Between two uprights, whose inner faces stand 364 mm apart, a cross member carries the back of a cart's basket. Basket screws (M6) sit 115 mm to either side of its middle. Bolts (M5) come through the uprights from outside, 20 mm behind the basket's wall and 22 mm apart in height, and nobody can hold a nut on the inner side. In the worst case the basket pulls forward with 340 N, shared by its two screws, and weighs down with 225 N. The basket leaves 49 mm of height between two ribs. The shop floor is wet at times. 1,600 are needed each year.

Forward pull is the hard case, because it bends a flat bar the weak way. The bracket is one strip of S235, 3.04 mm thick and 42 mm high, with both ends bent back into tabs 29 mm deep that lie against the uprights.

Bolted tabs hold the ends. The moment there is 170 x 67 x 297 / 364 = 9.3 N m, and over 65 mm³ that is 144 MPa. If the ends could turn freely, the section at a screw hole would see about 222 MPa, just under yield, so each tab gets two bolts.

All nuts are self-clinching and pressed into laser-cut holes, 8.7 mm for M6 and 6.4 mm for M5, so every screw goes in from one side. The bends have a 3 mm inner radius. Laser and press brake need no special tool for 1,600 a year, and powder coating keeps off rust.

CAD program (FreeCAD, mm):

```python
"""Basket bracket."""

import FreeCAD as App
import Part
from FreeCAD import Vector

INNER_X = 182
BRACKET_H = 42
BRACKET_T = 3.04
BRACKET_TAB = 29
BRACKET_BOLT = 20
BRACKET_PITCH = 22
BASKET_SCREW_X = 115
CLINCH = {5: (6.4, 8.7, 2), 6: (8.7, 11, 4)}  # self-clinching nuts: shank, body, height
SIDES = (1, -1)


def rounded_box(x, y, r):
    """A box from -x to x that starts at y, with its two upright edges there rounded."""
    box = Part.makeBox(2 * x, BRACKET_TAB, BRACKET_H, Vector(-x, y, -BRACKET_H / 2))
    edges = [e for e in box.Edges if abs(e.CenterOfMass.y - y) < 0.01 and abs(e.CenterOfMass.z) < 0.01]
    return box.makeFillet(r, edges)


BRACKET_R = 3


def make_basket_bracket():
    inner = INNER_X - BRACKET_T
    bracket = rounded_box(INNER_X, 0, BRACKET_R + BRACKET_T).cut(rounded_box(inner, BRACKET_T, BRACKET_R))
    holes = [Part.makeCylinder(CLINCH[5][0] / 2, 2 * INNER_X, Vector(-INNER_X, BRACKET_BOLT, k * BRACKET_PITCH / 2), Vector(1, 0, 0)) for k in SIDES]
    holes += [Part.makeCylinder(CLINCH[6][0] / 2, BRACKET_T, Vector(k * BASKET_SCREW_X, 0, 0), Vector(0, 1, 0)) for k in SIDES]
    return bracket.cut(holes).removeSplitter()


result = make_basket_bracket()
Part.show(result)
```
